A rescuer wears an 800 V battery pack of about 14 kg, and this is the half of its case that lies on his back. The other half meets it on a seam plane, 286 mm wide and 474 high with 64 mm corners, with a sponge seal squeezed to 2.8 mm between the edges. Inside, an aluminium plate 192 mm wide, from 48 to 428 mm above the base, carries the battery; its rear face stands 58 mm behind the seam. Set down, the pack stands on four rubber feet, two of them glued under this half at x = ±60, 18 mm behind the seam.

Screws go through the case into or past that plate: four 4.2 mm tapping screws for the case at x = ±80, z = 72 and 356; eight M4 for shoulder straps in pairs 24 mm apart round x = ±70, z = 125 and 415; and three M4 for a tether anchor at (±12, 418) and (0, 347). The case must breathe without letting rain in, and must not feed a fire. We need 100 a year.

Straps and tether pull on the inner plate, so the case only has to enclose, and to bear the pack when it is set down, about 35 N on each foot. Even as a plain strip 160 mm wide, without help from the side walls, the skin sees 70 N x 41 mm / 107 mm3 = 27 MPa from the two feet here; PC-ABS yields at about 50. I vacuum form it from 3 mm flame-retardant PC-ABS, which the mould stretches to about 1.4 times its area, and so to about the 2 mm drawn; one simple mould suits 100 a year, and V0 is for the battery behind it.

The walls have 3 degrees of draft, and the edge toward the wearer is rounded by 42 mm, for comfort. That radius is about as large as the plate allows: the flat that is left, about 200 x 388 mm, just takes the plate's 192 x 380. The skin is clamped between plate and straps there, so it is not bent.

The edge stops 1.4 mm short of the seam plane, which is half the seal's gap. Fifteen 4.5 mm holes pass the screws. Bare, they would leave a gap of up to 0.25 mm round each screw, and a wet strap would lead rain in along its screws: so each hole is filled with neutral-cure silicone as its screw goes in. It is of the alkoxy type, which spares both PC-ABS and aluminium. Whenever a screw has been out, its hole is cleaned and filled afresh. Four 6 mm holes in the floor, out of the rain, let the case breathe; each is covered inside by a stick-on membrane.

The model, in build123d:

```python
"""Pack back. x is from the middle and z from the base, as in the brief; the seam plane is y = 40, and y grows toward the wearer.
AFT and LEFT are named for the stretcher: here they point along x, and away from the wearer."""

from collections import namedtuple
from math import cos, radians, sin, tan
from build123d import *

Drill = namedtuple("Drill", "d at along depth kind pitch", defaults=["drill", None])  # kind: drill, ream, tap, countersunk, or sink for a lead-in alone; pitch: of a fine thread
AFT = (1, 0, 0)
LEFT = (0, -1, 0)
BOTH = (-1, 1)
BASED = (Align.CENTER, Align.CENTER, Align.MIN)
CLEAR_M4 = 4.5
LEAD_IN, SUNK_M4 = 0.4, 9  # the countersink for ISO 10642
DRAFT = 3
PACK_W, PACK_H, PACK_CORNER, PACK_EDGE, PACK_SKIN = 286, 474, 64, 42, 2
PACK_FRONT, PACK_SEAM, PACK_BACK, BROW_Z, BROW_SLOPE = -90, 40, 100, 386, 37
SLING_X = 70
SLING_Z = (125, 415)
SLING_PITCH = 24
PACK_GAP = 2.8
VENT_D = 6
VENT_X = (-36, -12, 12, 36)
VENT_Y = 53
ANCHOR_SCREWS = [(-12, 418), (12, 418), (0, 347)]
PILLAR_X = 80
PILLAR_Z = (72, 356)
BROW_OUT = Vector(0, -sin(radians(BROW_SLOPE)), cos(radians(BROW_SLOPE)))
FLOOR_OUT = {way: Vector(0, way * sin(radians(DRAFT)), -cos(radians(DRAFT))) for way in BOTH}  # of the front (-1) and the back shell
VENTS = [Vector(x, VENT_Y, (VENT_Y - PACK_SEAM) * tan(radians(DRAFT))) for x in VENT_X]
PILLARS = [(s * PILLAR_X, z) for s in BOTH for z in PILLAR_Z]
SLING_ENDS = [(s * SLING_X, z) for s in BOTH for z in SLING_Z]
SLING_SCREWS = [(x + s * SLING_PITCH / 2, z) for x, z in SLING_ENDS for s in BOTH]
# Silicone fills each screw's hole as the screw goes in; membranes cover the vents
PACK_BACK_HOLES = [*(Drill(CLEAR_M4, (x, PACK_BACK, z), LEFT, 6) for x, z in PILLARS + SLING_SCREWS + ANCHOR_SCREWS), *(Drill(VENT_D, p, -FLOOR_OUT[1], 7) for p in VENTS)]


def drill(holes):
    """Cuts these holes from the part that is being built."""
    for hole in holes:
        with Locations(Plane(hole.at, z_dir=hole.along)):
            Cylinder(hole.d / 2, hole.depth, align=BASED, mode=Mode.SUBTRACT)
            if hole.kind in ("ream", "sink"):
                Cone(hole.d / 2 + LEAD_IN, hole.d / 2, LEAD_IN, align=BASED, mode=Mode.SUBTRACT)
            if hole.kind == "countersunk":
                Cone(SUNK_M4 / 2, hole.d / 2, (SUNK_M4 - hole.d) / 2, align=BASED, mode=Mode.SUBTRACT)


def pack_body(face_y, grow, skirt=0):
    """The pack's outer form from its seam to the front or the back face, offset by grow, and run on past the seam by skirt."""
    way, past, edge = (1 if face_y > PACK_SEAM else -1), 60, PACK_EDGE + grow
    spread = grow + past * tan(radians(DRAFT))
    start = Plane((0, PACK_SEAM - way * past, PACK_H / 2), AFT, (0, way, 0))
    with BuildPart() as body:
        with BuildSketch(start):
            RectangleRounded(PACK_W + 2 * spread, PACK_H + 2 * spread, PACK_CORNER + spread)
        extrude(amount=abs(face_y - PACK_SEAM) + past + grow, taper=DRAFT)
        if way < 0:
            split(bisect_by=Plane(Vector(0, PACK_FRONT, BROW_Z) + BROW_OUT * grow, z_dir=-BROW_OUT))
        faces = [f for f in body.faces().filter_by(GeomType.PLANE) if f.normal_at().Y * way > 0.5]
        fillet(list({e for f in faces for e in f.edges()}), edge)
        split(bisect_by=start.offset(past - skirt))
    return body.part


face_y = PACK_BACK
holes = PACK_BACK_HOLES

with BuildPart() as shell:
    add(pack_body(face_y, 0, -PACK_GAP / 2))
    add(pack_body(face_y, -PACK_SKIN, 1), mode=Mode.SUBTRACT)
    drill(holes)

result = shell.part
```
